Left wall of a box with a hinged lid above and a drawer below. Sizes run forward of and below the lid's hinge pin.

- Back and front walls take its ends in rebates 12 wide, with floors 7.8 and 222.2 forward. Its top is 0.6 below the pin, its foot 107.4.
- Middle floor, 4 thick, underside 60.5 below; bottom board, 4 thick, flush with the foot. Both reach 4.6 into the wall.
- Hinge leaf on the wall's centreline: underside 3.5 below, arm 8 wide with a round end 43 forward. At the rear the leaf turns inward, past the inner face and along the back wall; the front edge of that short arm is 10.5 forward. One 2.5 x 16 wood screw, 39 forward, sees a 125 N pull.
- A curved stay, 5 wide and 1.5 thick with a 4 mm cross pin, sinks into the wall. It reaches 28 forward and must come to rest 25.8 below.
- Drawer side, 1 mm off the inner face. A round-ended felt pad, 20 x 12 x 3, centred 29 forward and 86.5 below, must press on it with 0.5 squeeze.
- 5,000 a year.

Nearly everything here is a pocket in a flat board, so 12 mm MDF on a router suits it: first flat for the inner face, then on edge for the hinge.

The board is 214.4 x 106.8 mm. The floor's groove is 4.2 mm wide and the bottom's rebate 4 mm high. Both are 4.8 mm deep, which leaves 7.2 mm of wall.

On edge, the leaf's recess goes 2.9 mm below the top, with 0.2 mm of play round the arm. The stay's pocket is 5 mm wide, which clears the 4 mm pin and leaves 3.5 mm of wood a side. It is 25.2 mm deep from the top, so its floor is the stay's stop. It ends 33 mm forward of the pin, about 5 mm short of the screw's 1.8 mm pilot hole, so the thread bites in whole wood.

The felt pad's seat is 1.5 mm deep: 3 mm of pad, less the 1 mm gap and 0.5 mm squeeze.

The model, in OpenSCAD:

```openscad
/*
Left side. x runs to the rear from mid-length, y up from the top edge, z inward from the outer face.
The hinge pin's axis is at x = 115, y = 0.6.
*/

$fn = 96;

DEPTH = 230;
RIM = 111;
LIP = 46.5; // lower edge of the front wall
FOOT = [12, 3];
WALL = 12;
PANEL = 4;
DRAWER_WALL = 6;
SKIN = 0.6;
PLAY = 0.2; // fits in wood
TOP = RIM - SKIN;
BOTTOM_Z = FOOT[1] + SKIN;
INNER_D = DEPTH - 2 * (SKIN + WALL);
REBATE = WALL - DRAWER_WALL - 2 * SKIN; // the sides end where the drawer front begins
SIDE_LENGTH = INNER_D + 2 * REBATE;
WALL_HEIGHT = TOP - BOTTOM_Z;
FLOOR_Z = LIP + PANEL; // underside of the middle floor
ARM_LENGTH = 43;
ARM_WIDTH = 8;
ARM_DEPTH = 10.5;
LEAF = 3; // cast thick, to bear a hand's 40 N on the open lid
LEAF_TOP = 0.5; // leaves and rear rims lie this low: the flap folds between them, and the lid shuts on its other three rims
STAY_R = 25.5;
STAY_WIDTH = 5;
STAY_PIN = [2, 4];
STAY_DROP = 56;
POCKET_WIDTH = 5;
POCKET_REACH = 33;
SCREW_LENGTH = 16;
PILOT = 1.8;
LEAF_SEAT = LEAF_TOP + LEAF;
RECESS = LEAF_SEAT - SKIN;
STAY_FOOT = asin((LEAF_SEAT + STAY_PIN[0] / 2) / STAY_R);
BODY_POCKET = STAY_R * sin(STAY_FOOT + STAY_DROP) + STAY_WIDTH / 2 - SKIN;
FRONT_Z = 3;
FRONT_TOP = 46;
SIDE_PLAY = 1;
PAD = [20, 12, 3]; // two felt pads hold the shut drawer with about 4 N
PAD_Y = 86;
PAD_SQUEEZE = 0.5;
PULL_Z = (FRONT_Z + FRONT_TOP) / 2;
PAD_SEAT = PAD[2] - SIDE_PLAY - PAD_SQUEEZE;
EPS = 0.01; // cutters overlap open faces by this much
FLOOR_GROOVE = [FLOOR_Z + PANEL + PLAY - TOP, PANEL + PLAY];
BOTTOM_REBATE = [PANEL - WALL_HEIGHT, PANEL + EPS];

module board(length, height, thick = WALL, depth = REBATE, grooves = []) {
    difference() {
        translate([-length / 2, -height, 0])
            cube([length, height, thick]);
        for (g = grooves)
            translate([-length / 2 - EPS, g[0] - g[1], thick - depth])
                cube([length + 2 * EPS, g[1], depth + EPS]);
    }
}

module slot(length, width) {
    hull()
        for (side = [-1, 1])
            translate([side * (length - width) / 2, 0])
                circle(d = width);
}

// Sinks a profile, drawn in x and z, into the top edge.
module sink(depth) {
    translate([0, EPS, 0])
        rotate([90, 0, 0])
            linear_extrude(depth + EPS)
                children();
}

// The hinge's arm and the end of its leaf, sunk into the rim.
module hinge_recess() {
    r = ARM_WIDTH / 2 + PLAY;
    middle = WALL / 2;
    tip = DEPTH / 2 + ARM_WIDTH / 2 - ARM_LENGTH;
    edge = DEPTH / 2 - ARM_DEPTH - PLAY;
    sink(RECESS) {
        translate([tip, middle])
            circle(r);
        translate([tip, middle - r])
            square([DEPTH / 2 - tip, 2 * r]);
        translate([edge, middle - r])
            square([DEPTH / 2 - edge, WALL - middle + r + EPS]);
    }
}

module pilot_hole() {
    x = DEPTH / 2 + ARM_WIDTH / 2 - ARM_LENGTH;
    sink(SCREW_LENGTH + 1)
        translate([x, WALL / 2])
            circle(d = PILOT);
}

module stay_pocket() {
    sink(BODY_POCKET)
        translate([DEPTH / 2, WALL / 2])
            slot(2 * POCKET_REACH, POCKET_WIDTH);
}

module pad_seat() {
    translate([PAD_Y, PULL_Z - TOP, WALL - PAD_SEAT])
        linear_extrude(PAD_SEAT + EPS)
            slot(PAD[0] + 2 * PLAY, PAD[1] + 2 * PLAY);
}

difference() {
    board(SIDE_LENGTH, WALL_HEIGHT, grooves = [FLOOR_GROOVE, BOTTOM_REBATE]);
    hinge_recess();
    pilot_hole();
    stay_pocket();
    pad_seat();
}
```
